On top of a spraying drone's body is an eight-sided opening, 164 mm across flats, through which the flight electronics are reached. It needs a removable lid, 300 a year.

Datum is the centre of the opening on the deck's upper face. M3 threads for the lid are in the deck at (95, ±55), repeated every 90°. Below the lid, a radio receiver reaches 18 mm above the deck in the middle. On each of the four sides, leads loop up to 15 mm high between 45 and 81 mm from the centre. The receiver's antenna is inside, so nothing may screen it.

The lid lives in sun, pesticide mist and hose water, and gets leaned on and dropped in hire use. Water should run off it.

The antenna rules out metal and carbon, and sun rules out plain ABS. ASA sheet, 2 mm, stands weather well. Thermoforming needs a single cheap tool, which suits 300 a year.

The shape follows the opening: an octagon 176 mm across with walls about 20 mm high, then a roof that slopes at about 15° to a flat top at 32 mm. The slopes shed water and stiffen the sheet. There is about 13 mm of air above the receiver, and the lead loops stay clear of the walls.

Forming asks for 4° of draft on the walls and 3 mm outer radii, so that the sheet does not thin at the corners; 1.3 mm is allowed for the formed wall. Inside the brim the sheet stretches from about 286 to 410 cm², so 2 mm comes out at about 1.4 mm on average. A 3 mm brim sits on the deck, with eight rounded ears for the screws. Outline and 3.2 mm holes are trimmed after forming.

In a sharp corner between wall and brim the sheet would thin and could crack when the lid is leaned on or dropped. The wall therefore turns into the brim with a radius of 2 mm outside and 3.3 mm inside, which keeps the 1.3 mm wall through the bend. The ears and the outer 1.4 mm of the brim lie flat on the deck.

The part in CadQuery (millimetres):

```python
"""Cover."""

from math import cos, radians, sin, sqrt, tan
import cadquery as cq

M3_CLEAR = 3.2
COVER, COVER_CUT, COVER_WALL_H, COVER_ROOF, COVER_H = 88, 34, 20, 42, 32
COVER_T = 1.3
COVER_EDGE = 3
COVER_DRAFT = 4
COVER_BRIM = 3
COVER_BEND = 2  # outside radius where the wall turns into the brim
COVER_EAR, COVER_EAR_R = (95, 55), 5


def octagon(x, y, cut):
    return [(x, y - cut), (x - cut, y), (cut - x, y), (-x, y - cut), (-x, cut - y), (cut - x, -y), (x - cut, -y), (x, cut - y)]


def round_about(points, start=0):
    """The points, repeated at each quarter turn."""
    turns = [radians(start + 90 * k) for k in range(4)]
    return [(x * cos(a) - y * sin(a), x * sin(a) + y * cos(a)) for a in turns for x, y in points]


def both_sides(x, y):
    return [(x, -y), (x, y)]


def lump(core, radius):
    """A convex body whose faces stand radius outside the core, with edges of that radius."""
    return core.solids().shell(radius).union(core)


COVER_SCREWS = round_about(both_sides(*COVER_EAR))


def cover_dome(wall=0):
    """The faceted roof and its drafted wall: the outside, or with wall the inside."""
    foot, slope = COVER - COVER_EDGE, (COVER_H - COVER_WALL_H) / (COVER - COVER_ROOF)
    top = COVER_H - COVER_EDGE
    height = top + COVER_EDGE
    draft = height * tan(radians(COVER_DRAFT))
    corner = (2 * foot - (COVER_CUT - 2)) / sqrt(2)  # from the axis to the cut corners
    eave = COVER_ROOF + height / slope

    core = cq.Workplane("XY", origin=(0, 0, -COVER_EDGE)).box(
        2 * COVER, 2 * COVER, height, centered=(True, True, False)
    )
    # half widths at the foot and at the top of each pair of opposite faces
    for low, high, start in [(foot, foot - draft, 0), (corner, corner - draft, 45), (eave, COVER_ROOF, 0)]:
        pair = (
            cq.Workplane("XZ")
            .polyline([(-low, -COVER_EDGE), (low, -COVER_EDGE), (high, top), (-high, top)])
            .close()
            .extrude(2 * COVER, both=True)
        )
        for angle in (start, start + 90):
            core = core.intersect(pair.rotate((0, 0, 0), (0, 0, 1), angle))

    above = cq.Workplane("XY").box(3 * COVER, 3 * COVER, 2 * COVER_H, centered=(True, True, False))
    return lump(core, COVER_EDGE - wall).intersect(above)


ears = cq.Workplane("XY").pushPoints(COVER_SCREWS).circle(COVER_EAR_R).extrude(COVER_T)
brim = (
    cq.Workplane("XY")
    .polyline(octagon(COVER + COVER_BRIM, COVER + COVER_BRIM, COVER_CUT + 1.5))
    .close()
    .extrude(COVER_T)
    .union(ears)
    .edges("|Z")
    .filter(lambda e: max(abs(e.Center().x), abs(e.Center().y)) < COVER + COVER_BRIM + 0.1)
    .fillet(3.2)
)

cover = brim.union(cover_dome())
brim_top = cover.faces("|Z").faces(">Z[-2]").val()  # the level face next below the flat roof
cover = cover.newObject(brim_top.innerWires()[0].Edges()).fillet(COVER_BEND)

cover = cover.cut(cover_dome(COVER_T))
underside = cover.faces("<Z").val()
cover = cover.newObject(underside.innerWires()[0].Edges()).fillet(COVER_BEND + COVER_T)  # the same bend inside, one wall further out

screws = cq.Workplane("XY").pushPoints(COVER_SCREWS).circle(M3_CLEAR / 2).extrude(COVER_T)
result = cover.cut(screws)
```
